This part is the fixed half of a glider's top pivot: it sits on the end of a steel tube and carries a hanging pole. The datum is the pivot's axis.

- Fixed tube: 25 mm outside, painted. Its axis passes through the pivot at right angles and slopes 50° below level. It ends 25.2 mm short of the pivot.
- The tube has a 6.6 mm cross hole 38 mm from the pivot, parallel to it.
- Pole: 25 mm tube, 29 mm wide over its bearings, turning on an M8 bolt. Its capped end reaches 15.5 mm past the pivot.
- At rest the pole stands 28° from the fixed tube's axis, and it swings at least 25° each way.
- Pole pull is 808 N, and 1,210 N in test.
- Outdoors, no greasing.
- 40,000 a year.

A fork with a socket behind it does both jobs in one injection moulding. Glass-filled nylon, PA6-GF30, is stiff enough for the fork and needs no paint.

The cheeks are 4 mm thick and 29.8 mm apart, which leaves the pole's bearings 0.8 mm of play in all. On the M8 bolt, 808 N bears on them at 808 / (8 × 8) = 13 MPa. The throat is 20 mm deep, because the corner of the pole's capped end sweeps a radius of nearly that.

The socket is 28 mm deep and slightly tapered, 25.6 mm wide at its floor, to take a painted tube and let the core out. One M6 bolt holds it. A 1.8 mm fillet strengthens the floor, and the tube's end stops 1.2 mm above the floor to clear it.

The sideways part of the pull pries the tube's end against the socket wall with about 1 kN. That is the place to watch in a load test.

The part in CadQuery (millimetres):

```python
"""Knuckle. A clevis about the pole's pivot, with its socket toward -z."""

import cadquery as cq

HOLE = {6: 6.6, 8: 9}  # clearance holes for M6 and M8
DRAFT = 1
POLE_D = 25
KNUCKLE_WALL, KNUCKLE_DEPTH, KNUCKLE_THROAT, KNUCKLE_BOLT, CHEEK_R = 4, 28, 20, 14, 16.5
KNUCKLE_FILLET = 1.8
BUSH_BORE = 8.3
COLLAR_T = 2
PLAY = 0.4
SOCKET_R = POLE_D / 2 + 0.3  # at the floor of a moulded socket for a coated tube
CHEEK_GAP = POLE_D + 2 * (COLLAR_T + PLAY)

floor, wide = -KNUCKLE_THROAT - KNUCKLE_WALL, CHEEK_GAP + 2 * KNUCKLE_WALL

block = (
    cq.Workplane("XY", origin=(0, 0, floor))
    .placeSketch(cq.Sketch().rect(wide + 0.3, 2 * CHEEK_R).vertices().fillet(2))
    .extrude(CHEEK_R - floor, taper=DRAFT / 2)
)
cheeks = (
    cq.Workplane("YZ")
    .moveTo(-CHEEK_R - 1, floor)
    .lineTo(CHEEK_R + 1, floor)
    .lineTo(CHEEK_R - 1, 0)
    .threePointArc((0, CHEEK_R - 1), (1 - CHEEK_R, 0))
    .close()
    .extrude(wide, both=True)
)
throat = (
    cq.Workplane("XZ")
    .polyline([
        (-CHEEK_GAP / 2 + 0.2, -KNUCKLE_THROAT),
        (CHEEK_GAP / 2 - 0.2, -KNUCKLE_THROAT),
        (CHEEK_GAP / 2 + 0.2, KNUCKLE_THROAT),
        (-CHEEK_GAP / 2 - 0.2, KNUCKLE_THROAT),
    ])
    .close()
    .extrude(wide, both=True)
)
socket = cq.Workplane(
    obj=cq.Solid.makeCone(CHEEK_R - 0.1, CHEEK_R - 0.4, KNUCKLE_DEPTH, cq.Vector(0, 0, floor), cq.Vector(0, 0, -1))
)
bore = cq.Workplane(
    obj=cq.Solid.makeCone(SOCKET_R, SOCKET_R + 0.25, KNUCKLE_DEPTH, cq.Vector(0, 0, floor), cq.Vector(0, 0, -1))
)
knuckle_holes = (
    cq.Workplane("YZ")
    .circle(BUSH_BORE / 2)
    .moveTo(0, -(KNUCKLE_THROAT + KNUCKLE_WALL + KNUCKLE_BOLT))
    .circle(HOLE[6] / 2)
    .extrude(wide, both=True)
)

result = (
    block.intersect(cheeks)
    .cut(throat)
    .edges("|Y")
    .edges(cq.selectors.BoxSelector((-wide, -CHEEK_R, -KNUCKLE_THROAT - 0.1), (wide, CHEEK_R, 0.1 - KNUCKLE_THROAT)))
    .fillet(KNUCKLE_FILLET)
    .union(socket)
    .cut(bore)
    .edges("%CIRCLE")
    .filter(lambda e: abs(e.radius() - SOCKET_R) < 0.01)
    .fillet(KNUCKLE_FILLET)
    .cut(knuckle_holes)
)
```
